In a spray handle, the trigger moves backward but the pump wants to be pushed down. This rocker joins them. Datum: its pivot, x to the rear, z up, in mm.

The trigger's rib, 2 wide, has its rear face at x = -5 at rest and pushes rearward from there by about 7 at a height of z = 20. The pump's stem stands at x = 11. It carries a flange 12 across, whose top is at z = 0.3, and a hose of 4 to 5 mm rises from the flange's middle. The stem must go down about 4 against 29 N, and its spring brings everything back.

Housing bosses stand 10.8 apart, with 4.2 mm holes that end 7.8 from the middle plane. Pump and hose are already in place when the rocker goes in from the side, tilted forward. It works in the damp, and 100,000 are needed a year.

The rocker is a bell crank: 20 mm up to the trigger and 11 mm back to the pump. The trigger therefore pushes with about 29 x 11 / 20 = 16 N, and 7 mm of its travel becomes about 4 mm of stroke.

Glass-filled nylon (PA6-GF30) keeps the small arms stiff, so the stroke is not lost in bending. It is moulded on its middle plane, with a slide for the gap of the fork.

The fork's two prongs straddle the hose with 6.4 mm between them and press on the flange with rounded ends. Each carries 14.5 N. Where it is 2 x 4 mm, 5.5 mm from the load, the stress is 80 / 5.3 = 15 MPa.

The upright arm is bowed, so that the tilted rocker goes in past the hose. The axle is chamfered at both ends to find its holes.

CAD program (OpenSCAD, mm):

```openscad
// Trigger link.

$fn = 96;

DRAFT = 0.6;
LINK_W = 10.4;
LINK_PIN = 7.6;
PIVOT_R = 2;
CHAMFER = 0.5;
ARC_STEPS = 24;  // facets per fillet of the arm

// bowed, so that it swings forward and goes in past the hose
// [x, y, fillet radius], counterclockwise; a negative radius fillets an inner corner
outline = [
    [1.6, -1, 0],
    [5.2, 8, 12],
    [-1.7, 23, 1.7],
    [-5.5, 21, 1.7],
    [0.8, 7.8, -8],
    [-1.9, 0.3, 0],
];

// unit normal of the edge from a to b, into the outline
function inward(a, b) = [a.y - b.y, b.x - a.x] / norm([b.x - a.x, b.y - a.y]);

// points of corner i, with the outline drawn in by inset
function corner(i, inset) =
    let (
        n = len(outline),
        p = outline[i],
        r = p[2],
        n1 = inward(outline[(i + n - 1) % n], p),
        n2 = inward(p, outline[(i + 1) % n]),
        miter = (n1 + n2) / (1 + n1 * n2),
        start = atan2(n1.y, n1.x),
        turn = atan2(cross(n1, n2), n1 * n2)
    )
    r == 0
        ? [[p.x, p.y] + inset * miter]
        : [for (k = [0:ARC_STEPS])
            let (a = start + turn * k / ARC_STEPS)
            [p.x, p.y] + r * miter - (r - inset) * [cos(a), sin(a)]];

function ring(z, inset) =
    [for (i = [0:len(outline) - 1], q = corner(i, inset)) [q.x, q.y, z]];

// A pivot across the housing, chamfered to find its holes as the shells close.
module axle() {
    hull() {
        cylinder(r = PIVOT_R, h = 2 * (LINK_PIN - CHAMFER), center = true);
        cylinder(r = PIVOT_R - CHAMFER, h = 2 * LINK_PIN, center = true);
    }
}

// widest in the middle, drafted towards both sides
module arm() {
    h = LINK_W / 2 - 2;
    inset = h * tan(DRAFT);
    middle = ring(0, 0);
    n = len(middle);

    polyhedron(
        points = concat(ring(-h, inset), middle, ring(h, inset)),
        faces = concat(
            [[for (i = [0:n - 1]) i]],
            [for (level = [0, n], i = [0:n - 1])
                let (j = (i + 1) % n)
                [level + i, level + n + i, level + n + j, level + j]],
            [[for (i = [n - 1:-1:0]) 2 * n + i]]
        ),
        convexity = 4
    );
}

module prong() {
    linear_extrude(2, center = true) {
        polygon([[0.5, -1.5], [5.5, 0.5], [11, 0.9], [11, 4.3], [1.2, 4.6]]);
        // tip
        translate([11, 2.3]) circle(r = 2);
    }
}

module link() {
    rotate([90, 0, 0]) {
        axle();
        arm();
        for (s = [-1, 1])  // fork
            translate([0, 0, s * (LINK_W / 2 - 1)]) prong();
    }
}

link();
```
